- Keeps a small spur gear from sliding off the end of its splined shaft in a robot's wrist.
- The shaft's end is Ø14 with an M5 thread in it. The gear's face is flush with it, and its splined bore is just over 14 mm.
- An M5 cap screw, with a head 8.5 mm across and 5 high, goes through the part.
- A cover lies 8 mm beyond the shaft's end; nothing may touch it.
- The gear has straight teeth, so there is hardly any end thrust. It turns at 2,200 rpm in grease.
- Two per robot, 600 a year.

A stock large M5 washer is 15 mm across and would catch the gear by less than half a millimetre. This one is 19 mm, which overlaps the bore by about 2.4 mm all round.

Height is tight: 8 mm to the cover, less 5 for the screw's head, leaves 3. At 2 mm thick the washer keeps 1 mm clear. It needn't be thicker, because the screw's head presses it straight onto the shaft's end and nothing bends it.

The hole is 5.5 mm. One outer edge has a 0.3 chamfer. It is turned and parted from C45 bar in one chucking and blackened.

The part in FreeCAD (millimetres):

```python
"""End washer."""

import FreeCAD as App
import Part
from FreeCAD import Vector

CLEAR = {3: 3.2, 4: 4.5, 5: 5.5, 6: 6.6, 8: 9, 10: 11, 12: 13.5, 16: 17.5, 20: 22, 24: 25}


def turn(profile):
    """Revolves (radius, z) points about z."""
    points = [Vector(radius, 0, z) for radius, z in profile]
    section = Part.Face(Part.makePolygon(points + points[:1]))
    return section.revolve(Vector(0, 0, 0), Vector(0, 0, 1), 360)


END_WASHER = [(9.5, 0), (9.5, 1.7), (9.2, 2), (CLEAR[5] / 2, 2), (CLEAR[5] / 2, 0)]

result = turn(END_WASHER)
Part.show(result)
```
